A motorised water valve hangs on an upright pipe under an aluminium beam. A turning joint below drags on it and could unscrew it. Design the stop that keeps it from turning. The datum is the pipe's axis.

- The beam's side face is 25 mm from the axis.
- The pipe is stainless steel with a 25 mm bore. Its upper G1 thread is held 98 mm above the beam's underside.
- The valve's actuator is a box that sticks out beside the beam, from 46 to 126. It is 76 mm wide and 64 high, with its top 19 mm below the beam's underside.
- Allow 10 N m of drag, either way.
- The stop must not push the valve sideways or carry its weight.
- The beam is lowered over the valve at assembly, with the stop already on it.
- Splashing water. 20 a year.

Since the beam comes down from above, the stop can simply straddle the actuator: a channel, open at the bottom, fixed by one end to the beam's side. Nothing has to be fastened to the valve.

The channel is 3 mm 5052-H32, laser cut and folded twice. It is 78 mm wide inside, so the actuator has 1 mm of play on each side and finds its own place. It is 75 mm long and reaches 100 mm from the axis, where 10 N m makes a 100 N push.

While the joint drags, one leg pushes the valve sideways with those 100 N. The brief forbids that, so the stop as drawn misses this need: the valve is free of side push only at rest. To meet it, a second fork must go on the beam's other side, astride an arm that is clamped round the valve, as wide as the actuator and reaching as far out. With the arm set so that both forks touch together, each pushes with 50 N, in opposite directions, and the pushes cancel. With one fork the pipe has to take the 100 N, and it can: it is held 128 mm above the push, and its thread, 30.3 mm at the root, bends at 100 × 128 / 1460 = 9 MPa.

The legs are 58 mm deep. With the web's top 18 mm above the beam's underside they overlap the actuator by 21 mm, and the web stays 34 above it. The push lands near a leg's far end. If only 30 mm of its length carries it, the leg bends at 100 × 45 / 45 = 100 MPa, about half of this sheet's yield. It is tumbled, welded on and powder coated with the beam.

The model, in CadQuery:

```python
"""Torque fork. Lies on its back, legs up, with the web's top on z = 0; the pipe's axis is at x = -62.5, y = 0. It stands loosely astride the valve's actuator and takes the turning joint's drag"""

import cadquery as cq

VALVE_DRIVE = (64, 76, 80)
FORK_T = 3
FORK_PLAY = 1
FORK_L = 75
FORK_H = 58

width = FORK_L
length = VALVE_DRIVE[1] + 2 * (FORK_PLAY + FORK_T)
t = FORK_T
r = t if t < 3 else t + 1

inside = (
    cq.Workplane("XY", origin=(0, 0, t))
    .box(width, length - 2 * t, FORK_H - t, centered=(True, True, False))
    .edges("|X and <Z")
    .fillet(r)
)

result = (
    cq.Workplane("XY")
    .box(width, length, FORK_H, centered=(True, True, False))
    .edges("|X and <Z")
    .fillet(r + t)
    .cut(inside)
)
```
